Side wall of a wide clothes drawer that runs on slides fixed under its bottom.

- Datum: outer face, mid-length, lower edge. x runs into the drawer, y along it, z up.
- Front and back: inner faces at y = ±192. Both have sockets at z = 32, 64, 96 and 128, 12 deep, 14 wide at the far end and 10.6 at the mouth, whose edge has a 2.2 chamfer at 45°. They are straight for 9 from the outer face, then end round.
- Bottom: a sheet sold as 6 mm (up to 6.4), lying at z = 13, its edge at x = 9.5.
- Slides: they need the wall's inner face at x = 16. The case is at x = -5.
- The frame above is at z = 173.5; the slides want 7 free.
- Load: 12 kg of clothes and a 50 N pull. Hands reach over the top edge.
- Wood in this room moves 1.4% a year across the grain.
- 1200 a year, for left and right.

Maple, 16 thick, puts the inner face where the slides want it and leaves 5 to the case. The grain runs along the drawer. The wall is 159 high, which leaves 14.5 above it; seasonal growth of about 2 still leaves more than the 7 needed.

It is 384 between shoulders and 408 over the tails. Each end has four tails, 13.8 wide at the tip for a 0.2 glue fit. They are only 9 thick, so they fill the straight part of each socket and needn't be rounded to match its end. That lets the shop rout them with the wall lying flat. The cutter leaves 2.2 rounds at the roots, which the chamfers at the sockets' mouths clear.

A groove 6.4 high and 7 deep takes the bottom, with 0.5 to spare, and leaves 9 of wood outside it. It runs out at the shoulders, below the lowest tail. Both ends are alike, so the same piece turned round serves left and right. The top edges are eased to 1.5.

The model, in CadQuery:

```python
"""Shallow side."""

from math import radians, tan
import cadquery as cq

BOARD = 19  # solid pieces over 200 wide are edge-glued panels, drawn as one board
PLY_GROOVE = 6.4  # takes the thickest sheet that is sold as 6
FIT = 0.2
TAIL_D, TAIL_SLOPE, TAIL_L, TAIL_PITCH = 14, 8, 12, 32  # the drawers' dovetails
TAIL_ROOT_R = 2.2
EASE_R = 1.5
WALL = 16
SHALLOW_SIDE_H = 159
SLIDE_L = 400
RECESS = 13  # from the lower edge of a side on up to the bottom

# Heights count from the lower edge of the sides.
length = BOARD + SLIDE_L
inside = length - BOARD - WALL
groove = WALL / 2 - 1
tail_t = WALL - TAIL_D / 2
tails = [TAIL_PITCH * (i + 1) for i in range(4)]


def root_width(length, slope, fit=0):
    return TAIL_D - fit - 2 * length * tan(radians(slope))


def make_tail():
    """A drawer's tail, standing on the shoulder at y = 0. It is routed lying flat, so its back is flat and its roots are round"""
    half = [(-1, TAIL_D), (0, TAIL_D), (0, root_width(TAIL_L, TAIL_SLOPE, FIT) / 2), (TAIL_L, (TAIL_D - FIT) / 2)]
    roots = cq.selectors.BoxSelector((0, -0.5, -TAIL_D / 2), (tail_t, 0.5, TAIL_D / 2))
    return (
        cq.Workplane("YZ")
        .polyline(half + [(y, -z) for y, z in reversed(half)])
        .close()
        .extrude(tail_t)
        .edges(roots)
        .fillet(TAIL_ROOT_R)
    )


side = (
    cq.Workplane("XY")
    .box(WALL, inside, SHALLOW_SIDE_H, centered=(False, True, False))
    .edges("|Y and >Z")
    .fillet(EASE_R)
)

for z in tails:
    tail = make_tail().translate((0, inside / 2, z))
    side = side.union(tail).union(tail.mirror("XZ"))

side = side.cut(
    cq.Workplane("XY")
    .box(groove, inside, PLY_GROOVE, centered=(False, True, False))
    .translate((WALL - groove, 0, RECESS))
)

result = side
```
